Design the middle of a hobby servo's case, 5,000 a year, between covers of 40.5 x 20.5 mm that meet it at z 5.2 and 26.2 (z from the servo's base, x from mid-length) on 2 mm screws at ±17.6, ±7.6. On the centreline it locates a hot 17.4 mm motor at x -10.35 (face z 22.3, nose 4.5, M1.6 screws at y ±6, 3.84 mm pinion up to z 26.4); gear pins of 2 mm at x -0.9 and 1.5 mm at x -9.9; and at x 10.1 a 6 mm bearing bore, z 26.6 to 30.1, above an angle sensor with a 3 mm shaft. A 16.26 mm wheel turns on the 2 mm pin at z 25.2 to 26.2, and a gear with a 7.7 mm hollow sits on the other at z 30.15. The bearing brings 531 N, and a dog at 7.45 mm radius, reaching down to z 24.3, must stop at ±90 degrees under 443 N. The sensor hangs with its face at z 21.6, on a 4.3 mm pilot 1 mm high and two M1.6 screws at y ±7 that thread into this part. The case's corners enter rebates 0.8 mm in from the covers' outsides: up to z 27.2, and down to z 3.65, where they seat the circuit board. At the +x end the lead's rubber boot, 5.8 x 3.2 mm and centred at z 4.3, is squeezed between this part and the bottom cover.

Four axes must agree to hundredths while the motor sheds heat, so one piece of aluminium 6061-T6 is milled from solid and anodised, with a closed deck that carries every seat.

- The motor stands in a 17.5 mm bore. Only its nose is located, in a 4.53 mm seat; the can's gap takes heat paste.
- The 1.5 mm pin lies 0.45 mm from the motor's axis, so it is pressed into a 6.8 mm hood over the pinion. A window lets the wheel in.
- The wheel runs in a well of 8.4 mm radius, with 0.27 mm to spare.
- The bearing slips on a 5.98 mm spigot, bored 3.3 mm for the sensor's shaft. 531 N bends it at about 53 MPa. One side is flatted to pass the wheel.
- The dog runs in a groove 2.5 mm wide and 2.1 mm deep, whose ends are the stops.
- Beside the motor a pocket with 1 mm outer walls makes room for the sensor and its wires.

CAD program (CadQuery, mm):

```python
"""Centre case."""

import math
import cadquery as cq

LENGTH, WIDTH, CORNER_R = 40.5, 20.5, 1.8
BOTTOM_H = 5.2
CASE_H = 21
CASE_Z = BOTTOM_H
TOP_Z = CASE_Z + CASE_H
RIM, RIM_R, RIM_PLAY = 0.8, 1.5, 0.15  # the covers' rebates, and their play a side on the centre case's corners
SCREW_X, SCREW_Y, SCREW_HOLE = 17.6, 7.6, 2.2  # four case screws from below
SCREWS = [(sx * SCREW_X, sy * SCREW_Y) for sx in (-1, 1) for sy in (-1, 1)]
LEAD_IN, RELIEF = 0.3, 0.2
LEAD_Z, CORE_D = 4.3, 1.3  # where the lead leaves the case


class Teeth:
    def __init__(self, module, count):
        self.module = module
        self.count = count


def centres(pinion, wheel):
    return pinion.module * (pinion.count + wheel.count) / 2


MOTOR_PINION, WHEEL_1 = Teeth(0.3, 10), Teeth(0.3, 53)  # the finest hob is module 0.3
PINION_2, WHEEL_3 = Teeth(0.3, 12), Teeth(0.3, 48)
PINION_3, OUTPUT_WHEEL = Teeth(0.4, 13), Teeth(0.4, 42)
OUTPUT_X = 10.1
CENTRE_X = OUTPUT_X - centres(PINION_3, OUTPUT_WHEEL)
OUTER_X = CENTRE_X - centres(PINION_2, WHEEL_3)
MOTOR_X = CENTRE_X - centres(MOTOR_PINION, WHEEL_1)
TRAVEL = 90  # degrees each way from neutral
MOTOR_GAP = 0.65
BOARD_TOP = LEAD_Z - CORE_D / 2
MOTOR_Z = BOARD_TOP + MOTOR_GAP
MOTOR_D = 17.4
MOTOR_L = 18
MOTOR_NOSE_D = 4.5
MOTOR_SCREW_Y = 6
MOTOR_SCREWS = [(MOTOR_X, side * MOTOR_SCREW_Y) for side in (-1, 1)]
SMALL_SCREW_D = 1.6
SMALL_SCREW_HOLE = 1.7
CASE_WALL, CRADLE_WALL, POCKET_R, POST_R, POST_EDGE_R = 1, 0.8, 2.1, 2.6, 1.5
MOTOR_BORE, NOSE_SEAT_D, NOSE_SEAT_L = MOTOR_D + 0.1, MOTOR_NOSE_D + 0.03, 1.2  # the nose locates, the can lies in heat paste
DECK_Z = MOTOR_Z + MOTOR_L
DECK_T, POT_Z, PIN_HOLE_END = 1.3, 21.6, 21
FOOT_R, CORNER_PAD_R, CORNER_PAD_H = 3.6, 2, 1  # four feet seat the board and four pads the top cover
WELL_R, SPINE_Z, HOOD_R, HOOD_Z = 8.4, 25.05, 3.4, 30.1  # the first wheel's well, and the hood over the motor pinion
HOOD_BORE, HOOD_ROOF_Z, WINDOW_H = 4.35, 26.7, 2.5
SPIGOT_D, SPIGOT_BORE, SHOULDER_D = 5.98, 3.3, 7.2  # a slip fit in the lower bearing once it is anodised
STOP_R, STOP_GROOVE_W, STOP_FLOOR_Z = 7.3, 2.5, 24.1  # the ends of this groove end the travel
CENTRE_PIN_D = 2
OUTER_PIN_D = 1.5
PIN_PRESS = 0.016
BEARING_W = 3.5
LOWER_BEARING_Z = HOOD_Z - BEARING_W
EDGE = 0.1  # broken edges of small turned pieces
DOG_SPREAD = 4
POT_SCREW_Y = 7
POT_PILOT_H = 1
POT_SCREWS = [(OUTPUT_X, side * POT_SCREW_Y) for side in (-1, 1)]
BOOT_NECK_W = 5.8
BOOT_NECK_H = 3.2
BOOT_SQUEEZE = 0.35
BOOT_NOTCH_W = BOOT_NECK_W - BOOT_SQUEEZE
NOTCH_ROOF = LEAD_Z + (BOOT_NECK_H - BOOT_SQUEEZE) / 2
ON_BASE = (True, True, False)


def level(z, x=0):
    return cq.Workplane("XY", origin=(x, 0, z))


def cylinder(x, z, diameter, height):
    return level(z, x).circle(diameter / 2).extrude(height)


def outline(z, height, inset=0, radius=None):
    """The case seen from above, drawn in by inset."""
    plan = level(z).rect(LENGTH - 2 * inset, WIDTH - 2 * inset).extrude(height)
    return plan.edges("|Z").fillet(radius or CORNER_R - inset)


def lead_in(x, z, diameter, way, size=LEAD_IN):
    """A chamfer at the mouth of a hole that runs up (way 1) or down (way -1) from here."""
    cone = cq.Solid.makeCone(diameter / 2 + size, diameter / 2, size, cq.Vector(x, 0, z), cq.Vector(0, 0, way))
    return cq.Workplane(obj=cone)


def corner_posts(z, height, radius, reach=4):
    """Four posts round the case screws, each filled out into its corner."""
    places = [(x + math.copysign(reach - radius, x), y + math.copysign(reach - radius, y)) for x, y in SCREWS]
    return level(z).pushPoints(places).rect(2 * reach, 2 * reach).extrude(height).edges("|Z").fillet(radius)


def case_pocket():
    """The room for sensor, capacitor and wires, beside the motor's cradle."""
    side_y, end_x, post_x, post_y = WIDTH / 2 - CASE_WALL, LENGTH / 2 - CASE_WALL, SCREW_X - POST_R, SCREW_Y - POST_R
    cradle_r = MOTOR_BORE / 2 + CRADLE_WALL
    cradle_x = MOTOR_X + math.sqrt(cradle_r**2 - side_y**2)
    half = [(post_x, side_y), (post_x, post_y), (end_x, post_y)]

    def at_post(edge):
        centre = edge.Center()
        return abs(centre.x - post_x) < 0.01 and abs(abs(centre.y) - post_y) < 0.01

    pocket = (
        level(0)
        .moveTo(cradle_x, -side_y)
        .threePointArc((MOTOR_X + cradle_r, 0), (cradle_x, side_y))
        .polyline(half + [(x, -y) for x, y in reversed(half)], includeCurrent=True)
        .close()
        .extrude(POT_Z)
    )
    pocket = pocket.edges("|Z").filter(lambda e: not at_post(e)).fillet(POCKET_R)
    return pocket.edges("|Z").filter(at_post).fillet(POST_EDGE_R)


def register(z, height, radius):
    """The case's four corners where they enter a cover, from level z up or down, with a lead-in."""
    corners = outline(z, height, RIM + RIM_PLAY, RIM_R)
    corners = corners.faces(">Z" if height > 0 else "<Z").edges().chamfer(LEAD_IN)
    return corners.intersect(corner_posts(z, height, radius))


def stop_groove(degrees):
    """The stop groove, so many degrees to each side of +x."""
    c, s = math.cos(math.radians(degrees)), math.sin(math.radians(degrees))
    half_w = STOP_GROOVE_W / 2
    inner, outer = STOP_R - half_w, STOP_R + half_w
    tip_x, tip_y = STOP_R * c - half_w * s, STOP_R * s + half_w * c
    return (
        level(TOP_Z, OUTPUT_X)
        .moveTo(outer * c, -outer * s)
        .threePointArc((outer, 0), (outer * c, outer * s))
        .threePointArc((tip_x, tip_y), (inner * c, inner * s))
        .threePointArc((inner, 0), (inner * c, -inner * s))
        .threePointArc((tip_x, -tip_y), (outer * c, -outer * s))
        .close()
        .extrude(STOP_FLOOR_Z - TOP_Z)
    )


def between_pins(radius, top):
    """A slot round both gear pins, from the deck up."""
    floor = DECK_Z + DECK_T
    return level(floor, (CENTRE_X + OUTER_X) / 2).slot2D(CENTRE_X - OUTER_X + 2 * radius, 2 * radius).extrude(top - floor)


case = (
    outline(CASE_Z, CASE_H)
    .union(register(CASE_Z, BOARD_TOP - CASE_Z, FOOT_R))
    .union(register(TOP_Z, CORNER_PAD_H, CORNER_PAD_R))
)

# From below: the sensor's pocket, the motor's bore and the boot's notch
case = (
    case.cut(case_pocket())
    .cut(cylinder(MOTOR_X, CASE_Z, MOTOR_BORE, DECK_Z - CASE_Z))
    .cut(cylinder(MOTOR_X, CASE_Z, MOTOR_BORE + 2 * LEAD_IN, -CASE_Z))
    .cut(lead_in(MOTOR_X, CASE_Z, MOTOR_BORE, 1))
    .cut(level(0, LENGTH / 2).box(4 * RIM, BOOT_NOTCH_W, NOTCH_ROOF, centered=ON_BASE))
)

# The lower bearing's spigot, flatted to pass the first wheel, and the stop groove round it
spigot = cylinder(OUTPUT_X, TOP_Z, SPIGOT_D, HOOD_Z - TOP_Z).faces(">Z").edges().chamfer(LEAD_IN)
case = (
    case.union(spigot)
    .union(cylinder(OUTPUT_X, TOP_Z, SHOULDER_D, LOWER_BEARING_Z - TOP_Z))
    .cut(level(TOP_Z, CENTRE_X).box(2 * WELL_R, WIDTH, HOOD_Z, centered=ON_BASE))
    .cut(stop_groove(TRAVEL + DOG_SPREAD))
)

# The well, with a spine for the centre pin and a hood for the outer one; the first wheel reaches in by the window
case = (
    case.cut(between_pins(WELL_R, TOP_Z))
    .union(between_pins(HOOD_R, SPINE_Z))
    .union(cylinder(OUTER_X, SPINE_Z, 2 * HOOD_R, HOOD_Z - SPINE_Z))
    .cut(level(SPINE_Z, CENTRE_X - WELL_R).box(WELL_R, 2 * HOOD_R, WINDOW_H, centered=(False, True, False)))
)

# Seats and holes
case = (
    case.cut(cylinder(MOTOR_X, DECK_Z, HOOD_BORE, HOOD_ROOF_Z - DECK_Z))
    .cut(cylinder(MOTOR_X, DECK_Z, NOSE_SEAT_D, NOSE_SEAT_L))
    .cut(lead_in(MOTOR_X, DECK_Z, NOSE_SEAT_D, 1, RELIEF))
    .cut(cylinder(OUTPUT_X, POT_Z, HOOD_BORE, POT_PILOT_H + RELIEF))
    .cut(lead_in(OUTPUT_X, POT_Z, HOOD_BORE, 1, RELIEF))
)
for x, pin_d, top, bottom in ((CENTRE_X, CENTRE_PIN_D, SPINE_Z, PIN_HOLE_END), (OUTER_X, OUTER_PIN_D, HOOD_Z, HOOD_ROOF_Z)):
    case = case.cut(cylinder(x, top, pin_d - PIN_PRESS, bottom - top)).cut(lead_in(x, top, pin_d - PIN_PRESS, -1, EDGE))
case = (
    case.copyWorkplane(level(HOOD_Z))
    .pushPoints([(OUTPUT_X, 0)])
    .hole(SPIGOT_BORE)
    .pushPoints(SCREWS)
    .hole(SCREW_HOLE)
    .pushPoints(MOTOR_SCREWS)
    .hole(SMALL_SCREW_HOLE)
    .pushPoints(POT_SCREWS)
    .hole(SMALL_SCREW_D)
)

result = case
```
